- Carries the magnets of a ten-pole servo rotor and closes their flux. Four identical pieces fill a length of 68 mm, so 80,000 a year.
- Datum: shaft axis, with the key at 0°.
- Shaft seat 32 mm; key 6 wide, its top 18.5 from the axis. The key is 63 long with round ends, centred in the 68 mm. Retaining compound bonds the pieces to the shaft and takes up the key's play.
- Magnets: arcs of 31°, 3.45 thick, inner radius 32.55, bonded on, ten to a turn, the first centred at 18°. A thin band is wound over them at radius 36.
- The magnets must be spaced evenly while the adhesive cures.
- 28.65 N m peak over all four pieces, 3,000 rpm, about 100 °C. Low inertia is wanted.

The rotor's flux is nearly steady, so thin laminations are not needed here. Soft-magnetic iron powder, pressed and sintered, gives the outline with ribs, holes and keyway in one stroke. At 17 mm a piece is short enough to press to even density.

The 65 mm outside leaves 0.05 mm for adhesive. Ten ribs, 2.6 mm wide and 1 mm high, stand in the 2.8 mm gaps between magnets and space them during bonding. They stay well below the band.

Under each magnet's middle the flux parts to left and right, so little iron is needed there. An 8 mm hole at radius 24.2 takes it out, which saves about 60 g a piece and leaves over 4 mm of iron toward the bore and toward the magnets. The thinnest wall is 2.2 mm, between the keyway's corners and the two holes beside it.

The bore is 32.06 mm and slides onto the seat, and the keyway is 6.06 mm wide. Retaining compound fills both gaps, so that the core does not knock on its key when the torque reverses. Each piece passes on about 7.2 N m. At the end pieces, where the key's round end leaves 11.5 mm of contact, the pressure is under 20 MPa.

The model, in build123d:

```python
"""Rotor core. A quarter of the iron sleeve: ribs space the magnets, and a hole lies under each pole, where the flux divides."""

from math import cos, radians, sin
from build123d import *

SHEET_T, SHEETS = 0.5, 136
STACK_L = SHEET_T * SHEETS
POLES, CORE_D, CORE_SEAT_D, CORES = 10, 65, 32, 4
LOCATOR_W, LOCATOR_H = 2.6, 1
CORE_HOLE_R, CORE_HOLE_D, CORE_HOLES = 24.2, 8, POLES
CORE_KEY, CORE_KEYWAY_DEPTH = (6, 6, 63), 3.5


def polar(r, angle):
    return r * cos(radians(angle)), r * sin(radians(angle))


CORE_BORE_D = CORE_SEAT_D + 0.06
CORE_KEYWAY = (CORE_SEAT_D / 2 - CORE_KEYWAY_DEPTH + CORE_KEY[1] + 0.3, CORE_KEY[0] + 0.06)
CORE_HOLES_AT = [polar(CORE_HOLE_R, (k + 0.5) * 360 / CORE_HOLES) for k in range(CORE_HOLES)]

with BuildPart() as core:
    with BuildSketch():
        Circle(CORE_D / 2)
        with PolarLocations(CORE_D / 2, POLES):
            RectangleRounded(2 * LOCATOR_H, LOCATOR_W, 0.3)
        Circle(CORE_BORE_D / 2, mode=Mode.SUBTRACT)
        RectangleRounded(*CORE_KEYWAY, 0.25, align=(Align.MIN, Align.CENTER), mode=Mode.SUBTRACT)
        with Locations(*CORE_HOLES_AT):
            Circle(CORE_HOLE_D / 2, mode=Mode.SUBTRACT)
    extrude(amount=STACK_L / CORES)

result = core.part
```
